- One sheet of the fixed, wound core in a two-phase stepper motor of 200 steps a turn and 0.99 N m.
- Origin on the motor's axis, x through the middle of one pole.
- Inside runs a rotor of 33.64 mm with 50 teeth, at an air gap of 0.08 mm.
- Eight coils are wound in place. The needle is 1.6 mm thick and wants 0.3 mm on each side.
- Four M2.5 screws pass through at (15.8, 25.2), repeated every 90°. The mirrored places at (-15.8, 25.2) are free.
- The outside follows a 56.4 mm square frame. Mounting screws on a 47.14 mm square, with heads 8.5 mm across, must slide past its corners.
- The sheets leave the press as a locked pack, 29 mm high, from 0.5 mm strip.
- The pack's last sheet is another part, with through holes for the pegs, so that the pack ends flat.
- The bore is honed in the pack. Its 33.8 mm is the finished size, and the die leaves stock for it.
- 1,140,000 a year.

More than a million sheets a year call for a progressive die, here in M400-50A electrical steel.

Eight poles stand at 45°, which is 6.25 rotor teeth, so each pole is a quarter tooth on from the last. That gives two phases. Each pole has six teeth, 7° apart against the rotor's 7.2°. This softens the detent and leaves wider slot mouths. The mouths are 1.6 + 2 × 0.3 = 2.2 mm. The grooves between the teeth are 1.3 mm wide and 0.7 mm deep, with rounded bottoms that leave more steel at the teeth's roots.

A pole is 6 mm wide and its flux divides two ways, so the yoke needs 3 mm; it has 3.6 mm. The corners are cut back to 18.8 mm from the axis, 4.77 mm from each mounting screw's centre.

Four half-sheared pegs, 2 mm across, lock each sheet into the next one's 1.98 mm pits. They sit in the lobes without screws, outside the yoke's narrow ring.

The part in FreeCAD (millimetres):

```python
"""Stator lamination."""

import math
import FreeCAD as App
import Part
from FreeCAD import Vector

FRAME = 56.4
RELIEF = 18.8  # from the axis to a relief's wall
LOBE_R = 3
ROOT_R = 4.5
TIE_AT = (RELIEF - LOBE_R, FRAME / 2 - LOBE_R)  # one tie screw; the others follow at 90 degrees
FREE_AT = (-TIE_AT[0], TIE_AT[1])  # the lobes between them take the locking pegs
SCREW_HOLE = 3
SHEET = 0.5
BORE_D = 33.8
POLES = 8
POLE_W = 6
POLE_TEETH = 6
POLE_TOOTH_PITCH = 7  # degrees; a little under the rotor's, which softens the detent and widens the slots' mouths
YOKE = 24.6  # from the axis to a slot's back
SLOT_END = 25.5  # from the axis to the flat across a slot's outer corner
SLOT_FLOOR = 18.5  # from the axis to the pole shoes' backs
NEEDLE_D, NEEDLE_PLAY = 1.6, 0.3  # the winding needle, and its room on each side
SLOT_MOUTH = NEEDLE_D + 2 * NEEDLE_PLAY
SLOT_R = 0.5
TOOTH_GAP = 1.3
TOOTH_DEPTH = 0.7
TOOTH_R = 0.6  # round-bottomed grooves, in stator and rotor, leave steel for the flux at the teeth's roots and the shoes' necks
LOCK_D = 2  # half-sheared pegs that lock the stator's stack and the rotor's cores
LOCK_PIT_D = LOCK_D - 0.02
LOCK_H = 0.25
HALF_POLE = 180 / POLES


def turned(point, angle):
    """A point of the plane, turned about the axis."""
    c, s = math.cos(math.radians(angle)), math.sin(math.radians(angle))
    return (point[0] * c - point[1] * s, point[0] * s + point[1] * c)


def pinwheel(point):
    return [turned(point, 90 * k) for k in range(4)]


def polar(shape, start=0):
    """Copies of a shape about the axis, one for each pole."""
    return [shape.rotated(Vector(0, 0, 0), Vector(0, 0, 1), start + k * 360 / POLES) for k in range(POLES)]


def upright_edges(shape):
    return [e for e in shape.Edges if e.BoundBox.ZLength > SHEET / 2]


def reach(edge):
    """The larger of an edge's distances from the axis along x and y."""
    return max(abs(edge.CenterOfMass.x), abs(edge.CenterOfMass.y))


def body():
    """The square with relieved corners."""
    wide = Part.makeBox(FRAME, 2 * RELIEF, SHEET, Vector(-FRAME / 2, -RELIEF, 0))
    tall = Part.makeBox(2 * RELIEF, FRAME, SHEET, Vector(-RELIEF, -FRAME / 2, 0))
    cross = wide.fuse(tall).removeSplitter()
    cross = cross.makeFillet(LOBE_R, [e for e in upright_edges(cross) if reach(e) > RELIEF + 1])
    return cross.makeFillet(ROOT_R, [e for e in upright_edges(cross) if reach(e) < RELIEF + 0.1])


def slot_corners():
    """A winding slot that lies about +x between two poles."""
    side = POLE_W / 2
    c, s = math.cos(math.radians(HALF_POLE)), math.sin(math.radians(HALF_POLE))
    half = [turned(corner, -HALF_POLE) for corner in (((SLOT_FLOOR - side * s) / c, side), (YOKE, side), (YOKE, (SLOT_END - YOKE * c) / s))]
    return half + [(x, -y) for x, y in reversed(half)]


def slots():
    points = [Vector(x, y, 0) for x, y in slot_corners()]
    slot = Part.Face(Part.makePolygon(points + points[:1])).extrude(Vector(0, 0, SHEET))
    return polar(slot.makeFillet(SLOT_R, upright_edges(slot)), HALF_POLE)


def mouths():
    """The gaps between the pole shoes, through which the winding needle passes."""
    length = 2 * (SLOT_FLOOR - BORE_D / 2) + 1
    mouth = Part.makeBox(length, SLOT_MOUTH, SHEET, Vector(SLOT_FLOOR - length / 2, -SLOT_MOUTH / 2, 0))
    return polar(mouth, HALF_POLE)


def tooth_gaps():
    gap = Part.makeBox(2 * TOOTH_DEPTH, TOOTH_GAP, SHEET, Vector(BORE_D / 2 - TOOTH_DEPTH, -TOOTH_GAP / 2, 0))
    gap = gap.makeFillet(TOOTH_R, upright_edges(gap))
    gaps = []
    for k in range(POLE_TEETH - 1):
        gaps += polar(gap, POLE_TOOTH_PITCH * (k - (POLE_TEETH - 2) / 2))
    return gaps


def cylinders(diameter, height, point, z=0):
    return [Part.makeCylinder(diameter / 2, height, Vector(x, y, z)) for x, y in pinwheel(point)]


sheet = body().cut(Part.makeCylinder(BORE_D / 2, SHEET))
sheet = sheet.cut(slots())
sheet = sheet.cut(mouths())
sheet = sheet.cut(tooth_gaps())
sheet = sheet.cut(cylinders(SCREW_HOLE, SHEET, TIE_AT))
sheet = sheet.fuse(cylinders(LOCK_D, LOCK_H, FREE_AT, SHEET))
sheet = sheet.cut(cylinders(LOCK_PIT_D, LOCK_H, FREE_AT))

result = sheet.removeSplitter()
Part.show(result)
```
